- Job: carries a micro servo's drive from an 8-tooth pinion to the 22-tooth output wheel, at 26:8 and then 22:7.
- Axis: a fixed 1.2 mm steel pin; z = 0 is the gear below, on which this one rests (2.87 mm across). A seat in the cover stops it at z = 7.0, and 0.2 of float is wanted.
- Input pinion: module 0.35, 25 degrees, shift +0.55, tip 3.77 mm, 6.0 mm away, z = -0.25 to 2.2.
- Output wheel: module 0.4, 20 degrees, shift +0.11, tip 9.7 mm, on the input pinion's axis, z = 2.25 to 6.65.
- Cover: 10.4 mm bore round the lower part, then a slot narrowing to 4.24 mm above z = 3.45.
- Stall: 0.051 N m in, 32 N on the output teeth, both ways. 266 rpm.
- Mass matters; greased; damp air.
- 500,000 needed a year.

The output teeth set this gear. With 32 N on a 4.4 mm face at module 0.4, and 0.3 as the form factor, the root sees 32 / (4.4 x 0.4 x 0.3) = 61 MPa. Acetal yields at about 65, so it just holds at stall. Brass would hold easily at six times the mass. I mould it in acetal, which also keeps its size in damp air.

The pinion runs from z = 2.0 to 6.8 and covers the output wheel's full face with a little over at each end. Its tip is 3.87 mm, which leaves just under 0.2 to the cover's slot. A shift of +0.45 thickens the roots, which are full rounds, and 0.48 mm of wall remains over the 1.24 bore.

The wheel carries 11 N, so a 2.0 mm face is enough. Three gates break off in wells in the underside, outside the ring that rests on the gear below.

CAD program (FreeCAD, mm):

```python
"""Third gear."""

import math
import FreeCAD as App
import Part
from FreeCAD import Vector

HIGH_SEAM = 15.5
LEAD_IN = 0.15
STAGES = [
    (0.3, 7, 31, 0.7, 20, 5.7),
    (0.25, 9, 40, 1.0, 25, 6),
    (0.35, 8, 26, 2.0, 25, 6),
    (0.4, 7, 22, 4.4, 20, 6),
]
TOOTH_FORMS = [
    ((0.5, 2.91, 1.64), (-0.85, 9.5, 8.22)),  # the first gear's wheel and pinion are moulded small: the nylon swells into both meshes
    ((0.35, 2.87, 1.83), (-0.93, 10.06, 9.02)),
    ((0.55, 3.77, 2.32), (-0.4, 9.6, 8.15)),
    ((0.45, 3.87, 2.2), (0.11, 9.7, 8.04)),
]
THINNING = 0.025  # of each tooth, in modules; the axles' play adds the rest of the backlash
DECK_GAP, WHEEL_GAP = 0.2, 0.25  # under the first wheel, and between two wheels
WHEEL_Z = [HIGH_SEAM + DECK_GAP + sum(stage[3] + WHEEL_GAP for stage in STAGES[:k]) for k in range(4)]  # undersides of the four wheels
THRUST_GAP = 0.05
PINION_TOP = [WHEEL_Z[2], WHEEL_Z[3] - THRUST_GAP, 24.7]  # of the three compound gears
PIN_D, POT_SHAFT_D, RUNNING_PLAY = 1.2, 1.4, 0.04  # the two axles, and the play of a moulded bore on them
GEAR_BORES = [d + RUNNING_PLAY for d in (PIN_D, POT_SHAFT_D, PIN_D)]
GATE_R, GATE_D, WELL_D, WELL_DEEP, STUB_H = 2.25, 0.5, 1.3, 0.3, 0.1  # each gear's three pin gates tear off in wells, below its face


def polar(radius, degrees, z=0):
    return Vector(radius * math.cos(math.radians(degrees)), radius * math.sin(math.radians(degrees)), z)


def spline(points):
    curve = Part.BSplineCurve()
    curve.interpolate(points)
    return curve.toShape()


def gear_outline(stage, pinion, z=0):
    """The pinion or the wheel of that stage: involute teeth with full round roots; one tooth lies on +x."""
    module, teeth = STAGES[stage][0], STAGES[stage][1 if pinion else 2]
    shift, tip_d, root_d = TOOTH_FORMS[stage][0 if pinion else 1]
    angle, pitch = math.radians(STAGES[stage][4]), 360 / teeth
    base, tip, root = module * teeth / 2 * math.cos(angle), tip_d / 2, root_d / 2

    def roll(radius):
        return math.acos(base / max(radius, base))

    def half_tooth(radius):
        at_pitch = (math.pi / 2 + 2 * shift * math.tan(angle) - THINNING) / teeth
        return math.degrees(at_pitch + math.tan(angle) - angle - math.tan(roll(radius)) + roll(radius))

    def floor(radius):
        """How deep an arc reaches that touches both flanks of a gap at that radius."""
        half_gap = math.radians(pitch / 2 - half_tooth(radius))
        return radius * (math.cos(roll(radius)) - math.sin(half_gap)) / math.cos(roll(radius) + half_gap)

    foot = min((root + module * k / 200 for k in range(200)), key=lambda radius: abs(floor(radius) - root))
    radii = [foot + (tip - foot) * k / 6 for k in range(7)]
    edges = []
    for middle in (k * pitch for k in range(teeth)):
        rising = [polar(r, middle - half_tooth(r), z) for r in radii]
        falling = [polar(r, middle + half_tooth(r), z) for r in reversed(radii)]
        edges += [
            spline(rising),
            Part.Arc(rising[-1], polar(tip, middle, z), falling[0]).toShape(),
            spline(falling),
            Part.Arc(falling[-1], polar(root, middle + pitch / 2, z), polar(foot, middle + pitch - half_tooth(foot), z)).toShape(),
        ]
    return Part.Face(Part.Wire(edges))


def gate_wells():
    """The room of the three wells in a gear's underside, each round the stub of a pin gate"""
    wells = []
    for degrees in (0, 120, 240):
        well = Part.makeCone(WELL_D / 2, WELL_D / 2 - WELL_DEEP / 2, WELL_DEEP, polar(GATE_R, degrees))
        stub = Part.makeCone(GATE_D / 2, GATE_D / 2 + STUB_H / 4, STUB_H, polar(GATE_R, degrees, WELL_DEEP - STUB_H))
        wells.append(well.cut(stub))
    return Part.makeCompound(wells)


stage = 2

width, height = STAGES[stage][3], PINION_TOP[stage] - WHEEL_Z[stage]
wheel = gear_outline(stage, False).extrude(Vector(0, 0, width))
pinion = gear_outline(stage + 1, True, width).extrude(Vector(0, 0, height - width))
gear = wheel.fuse(pinion).removeSplitter()
gear = gear.cut(Part.makeCylinder(GEAR_BORES[stage] / 2, height))

# the bore's lower rim is the only edge centred on the origin
gear = gear.makeChamfer(LEAD_IN, [e for e in gear.Edges if e.CenterOfMass.Length < 1e-3])
gear = gear.cut(gate_wells())

result = gear
Part.show(result)
```
